When the toggle of a hand lug press pushes at a slant, the ram's tail tries to lift; this piece holds it down. Take the main pin as datum, with the ram's axis level. The ram's top runs 12.95 mm above the axis, in a slot 17 mm wide with cheeks 23.5 mm high that end at 97 mm. Two 5 mm hardened pins cross the slot at 74.5 and 86.5 mm, 17.5 mm above the axis. The worst push is 7.2 kN upward at 64 mm. As the press opens, the handle's 8.4 mm thick end sweeps through the middle of the slot: it reaches 19 mm high at 64 mm along, and falls to the ram's top by 69.5 mm. Grease and site dust are present, and 3,000 pieces are needed yearly.

The ram rubs on this piece under load, so it is 42CrMo4, milled from flat bar, hardened to 46 HRC and ground on its sole. The sole sits 0.1 mm above the ram.

The block runs from 64 to 93 mm and is 16.85 mm wide. Its top stays 0.7 mm below the cheeks' edge. The handle's end needs a way through, so a 45° notch, 9 mm wide with 7 mm legs, is cut into the rear of the sole. A land of 3.9 mm remains on each side, and these carry the push at 64 mm.

That push lies behind both pins. Moments about the front pin give 7.2 × 22.5/12 = 13.5 kN on the rear one, and 13,500/(5 × 16.85) = 160 MPa of bearing in the block. The holes are honed to 5.02 mm, so the pins pass freely.

The model, in CadQuery:

```python
"""Guide block. The main pin is the origin, X runs forward along the ram's axis and -Y is up; z = 0 is the middle of the slot."""

import cadquery as cq

GUIDE_PINS = [(74.5, -17.5), (86.5, -17.5)]
RAM_T = 16.85
RAM_HALF = 12.95
RAM_PLAY = 0.1
GUIDE_X, GUIDE_Y = (64, 93), (-22.8, -RAM_HALF - RAM_PLAY)
GUIDE_HOLE, NOTCH, NOTCH_W = 5.02, 7, 9  # the handle's end rises into a slanted notch between the sole's two lands

notch = (
    cq.Workplane("XY")
    .moveTo(GUIDE_X[0], GUIDE_Y[1])
    .polygon(4, 2 * NOTCH)
    .extrude(NOTCH_W / 2, both=True)
)

block = (
    cq.Workplane("XY")
    .moveTo(GUIDE_X[0], GUIDE_Y[0])
    .rect(GUIDE_X[1] - GUIDE_X[0], GUIDE_Y[1] - GUIDE_Y[0], centered=False)
    .pushPoints(GUIDE_PINS)
    .circle(GUIDE_HOLE / 2)
    .extrude(RAM_T / 2, both=True)
    .cut(notch)
)

result = block
```
